Closes the open end of a hub motor's turning cup; it must come off for repair. Distances run from the cup's rim, positive inward.
- Cup: 67.6 mm outside; bore 65.3 for 5.2, then 64.7 to 12. Four radial M2 × 5 screws at +3, at 45° and every 90°; a radial pin, 2 × 5, at +3 and 0°.
- O-ring 62 × 1, inboard of the screws.
- Bearing 20 × 27 × 4: -2.6 to +1.4. Shaft seal 20 × 26 × 4: -7.4 to -3.4.
- Encoder magnet 51 × 38 × 1.5, seated at +3.4, keyed at 0°.
- Circuit board, 58 across, at +8.3; its parts reach down to +6.3, out to 27.5 mm radius.
- Tyre: sidewall at -1.6, with 30 holes of 3.7 on a 77 circle, the first at 6°. This part stops it sideways (78 N) and drives it (2 N m).
- Robot's bracket: -8.6.
- Bearing load 150 N. IP54. 30,000 a year.

So many steps, bosses and teeth in one piece call for a die casting, in A380, painted. Only the fits and the boss are turned: spigot, O-ring groove and bearing pocket in one chucking, so that they share an axis, and the boss with the seal's pocket from the other side.

The spigot is 65.26 mm and then 64.6. Its groove, 63.1 mm across, squeezes the O-ring by 20%. The screw holes lie outside the ring and are blind. They go deeper than the spigot's wall, so each ends in a boss inside, as does the pin's.

The flange is 75 mm across and 1.6 thick. Thirty scallops, 6.2 mm wide and centred on the tyre's holes, make teeth that key into the rubber: 2 N m is about 2 N each. With the tyre off, the flange stands 3.7 mm proud of the cup, as a grip to pull the cover by.

The encoder magnet sits on a ledge round a low pilot with a key, so it fits at one angle only.

The model, in CadQuery:

```python
"""Rear cover.

Drawn about z, positive inward, with z = 0 in the middle of the tyre: the cup's rim is at z = -19.9."""

import math
import cadquery as cq

TYRE_W = 43
SIDE = TYRE_W / 2
LUGS = 30  # a side, and as many holes in the sidewall
HOLE_PCD = 77
HOLE_START = 6
DRAFT = 3
CUP_D = 67.6
CUP_RIM = -19.9
REGISTER_D = 65.3
SEAL_BORE_D = 64.7
PIN_D = 2
PIN_L = 5
FIT = 0.02  # the spigot is this much a side under the cup's bore
PRESS = 0.01  # an M7 pocket is this much under its bearing
REAR_BEARING, REAR_BEARING_Z = (20, 27, 4, 22.3), -22.5
SHAFT_SEAL = (20, 26, 4)
REAR_BOSS_D, REAR_LIP_D, SEAL_FLOOR = 31, 24, REAR_BEARING_Z - 0.8
REAR_BOSS_Z = SEAL_FLOOR - SHAFT_SEAL[2]
REAR_FLANGE_D = 75
SCALLOP_D = 6.2
SPIGOT_END, SPIGOT_BORE, SPIGOT_STEP = -11.4, 60.9, -15
SPIGOT_D, LAND_D = REGISTER_D - 2 * FIT, SEAL_BORE_D - 0.1
CAST_STOCK, CAST_FILLET = 0.5, 0.8
LEDGE_W, RING_PILOT_W, RING_PILOT_H, RING_PLAY = 2, 1.1, 0.9, 0.1  # the encoder ring's seat
RING_KEY_W, RING_KEY_H = 2.4, 1
RIM_SCREWS = 4
RIM_START = 45
RIM_SCREW_Z = -16.9
RIM_SCREW_D = 2
RIM_ANGLES = [RIM_START + 360 / RIM_SCREWS * k for k in range(RIM_SCREWS)]
RIM_THREAD_R, RIM_DRILL_R, RIM_DRILL_D = 28.2, 27.6, 1.6  # blind, and outside the O-ring
RIM_PIN_R = CUP_D / 2 - 0.2 - PIN_L  # the pin stands on +x, and enters its slot in the cup before the O-ring drags
RIM_BOSS_W, RIM_BOSS_L, RIM_BOSS_R = 4.4, 5.8, 29.2
RIM_BOSS_H = RIM_SCREW_Z + 2.5 - CUP_RIM
WEB_W, WEB_H = 1.6, 1
GROOVE_D = 63.1
GROOVE_W = 1.3
GROOVE_Z = -13.9
ENCODER_ID = 38
ENCODER_Z = -16.5
LEAD_IN = 0.4


def lean(height, angle=DRAFT):
    return height * math.tan(math.radians(angle))


def turned(*corners):
    """A round piece from (r, z) corners; a third number rounds the corner, or chamfers it if negative."""
    half = cq.Sketch().polygon([c[:2] for c in (*corners, corners[0])])
    for r, z, size in (c for c in corners if len(c) == 3):
        half = half.reset().vertices(cq.selectors.NearestToPointSelector((r, z, 0)))
        half = half.fillet(size) if size > 0 else half.chamfer(-size)
    return cq.Workplane("XZ").placeSketch(half.reset()).revolve(360, (0, 0, 0), (0, 1, 0))


def radial(diameter, r, angle):
    """A drill pointing at the axle, from the cup's outside in to radius r."""
    return (
        cq.Workplane("YZ", origin=(r, 0, RIM_SCREW_Z))
        .circle(diameter / 2)
        .extrude(CUP_D / 2 - r)
        .rotate((0, 0, 0), (0, 0, 1), angle)
    )


def rear_cover_casting():
    floor, shoulder, face = CUP_RIM, CUP_RIM + CAST_STOCK, REAR_BOSS_Z - CAST_STOCK
    boss, boss_end = REAR_BOSS_D / 2, REAR_BEARING_Z + REAR_BEARING[2]
    rim, spigot, spigot_h, flange_t = REAR_FLANGE_D / 2, SPIGOT_D / 2 + CAST_STOCK, SPIGOT_END - floor, shoulder + SIDE
    pocket, pocket_floor = REAR_BEARING[1] / 2 - CAST_STOCK, REAR_BEARING_Z + CAST_STOCK
    gland, gland_floor = SHAFT_SEAL[1] / 2 - CAST_STOCK, SEAL_FLOOR - CAST_STOCK
    pilot, pilot_top = ENCODER_ID / 2 - RING_PLAY, ENCODER_Z + RING_PILOT_H
    casting = turned(
        (gland + lean(gland_floor - face), face),
        (boss + CAST_STOCK - lean(-SIDE - face), face),
        (boss + CAST_STOCK, -SIDE, CAST_FILLET),
        (rim - lean(flange_t), -SIDE, LEAD_IN),
        (rim, shoulder),
        (spigot + lean(spigot_h / 2), shoulder),
        (spigot - lean(spigot_h / 2), SPIGOT_END),
        (SPIGOT_BORE / 2, SPIGOT_END),
        (SPIGOT_BORE / 2 - lean(spigot_h), floor, CAST_FILLET),
        (pilot + LEDGE_W + lean(ENCODER_Z - floor), floor, CAST_FILLET),
        (pilot + LEDGE_W, ENCODER_Z),
        (pilot, ENCODER_Z),
        (pilot - lean(RING_PILOT_H), pilot_top),
        (pilot - RING_PILOT_W, pilot_top),
        (pilot - RING_PILOT_W - lean(pilot_top - floor), floor, CAST_FILLET),
        (boss + lean(boss_end - floor), floor, CAST_FILLET),
        (boss, boss_end),
        (pocket, boss_end),
        (pocket - lean(boss_end - pocket_floor), pocket_floor),
        (REAR_LIP_D / 2 + lean(pocket_floor - gland_floor), pocket_floor),
        (REAR_LIP_D / 2, gland_floor),
        (gland, gland_floor),
    )
    scallop = cq.Solid.makeCone(SCALLOP_D / 2 + lean(flange_t), SCALLOP_D / 2, flange_t)
    casting = casting.cut(
        cq.Workplane("XY", origin=(0, 0, -SIDE))
        .polarArray(HOLE_PCD / 2, HOLE_START, 360, LUGS)
        .eachpoint(lambda loc: scallop.moved(loc), True)
    )
    # a boss and a web for the pin and for each screw
    turns = [cq.Location((0, 0, 0), (0, 0, 1), angle) for angle in (0, *RIM_ANGLES)]
    bosses = (
        cq.Workplane("XY", origin=(0, 0, floor))
        .pushPoints([turn * cq.Location((RIM_BOSS_R, 0, 0)) for turn in turns])
        .slot2D(RIM_BOSS_L + 2 * lean(RIM_BOSS_H), RIM_BOSS_W + 2 * lean(RIM_BOSS_H))
        .extrude(RIM_BOSS_H, taper=DRAFT)
    )
    webs = (
        cq.Workplane("XY", origin=(0, 0, floor))
        .pushPoints([turn * cq.Location(((boss + RIM_BOSS_R) / 2 - 0.5, 0, 0)) for turn in turns])
        .rect(RIM_BOSS_R - boss, WEB_W)
        .extrude(WEB_H, taper=DRAFT)
    )
    # the encoder ring's key
    key = (
        cq.Workplane("XY", origin=(pilot, 0, ENCODER_Z))
        .rect(2 * RING_KEY_H, RING_KEY_W)
        .extrude(RING_PILOT_H)
        .edges("|Z")
        .fillet(0.4)
    )
    return casting.union(bosses).union(webs).union(key)


def spigot_outline():
    """The turned spigot as (r, z) corners, from its end to the shoulder."""
    spigot, land = SPIGOT_D / 2, LAND_D / 2
    return [(land - LEAD_IN, SPIGOT_END), (land, SPIGOT_END - LEAD_IN), (land, SPIGOT_STEP + LEAD_IN), (spigot, SPIGOT_STEP), (spigot, CUP_RIM)]


out, boss_end = REAR_FLANGE_D / 2 + 1, REAR_BEARING_Z + REAR_BEARING[2]
pocket, boss, gland = (REAR_BEARING[1] - PRESS) / 2, REAR_BOSS_D / 2, SHAFT_SEAL[1] / 2
cover = rear_cover_casting()
# the flange's face, and the spigot with its O-ring groove
cover = cover.cut(turned((out, CUP_RIM), *spigot_outline()[::-1], (out, SPIGOT_END)))
cover = cover.cut(
    cq.Workplane("XY", origin=(0, 0, GROOVE_Z)).circle(CUP_D / 2).circle(GROOVE_D / 2).extrude(GROOVE_W)
)
# bearing pocket
cover = cover.cut(
    turned((0, boss_end), (pocket + LEAD_IN, boss_end), (pocket, boss_end - LEAD_IN), (pocket, REAR_BEARING_Z), (0, REAR_BEARING_Z))
)
# the boss: a true grip for the lathe, and the shaft seal's pocket
cover = cover.cut(
    turned(
        (0, SEAL_FLOOR),
        (gland, SEAL_FLOOR),
        (gland, REAR_BOSS_Z, -LEAD_IN),
        (boss, REAR_BOSS_Z, -LEAD_IN),
        (boss, -SIDE, 0.4),
        (boss + 2, -SIDE),
        (boss + 2, REAR_BOSS_Z - 1),
        (0, REAR_BOSS_Z - 1),
    )
)
for angle in RIM_ANGLES:
    cover = cover.cut(radial(RIM_SCREW_D, RIM_THREAD_R, angle))
    cover = cover.cut(radial(RIM_DRILL_D, RIM_DRILL_R, angle))
cover = cover.cut(radial(PIN_D, RIM_PIN_R, 0))

result = cover
```
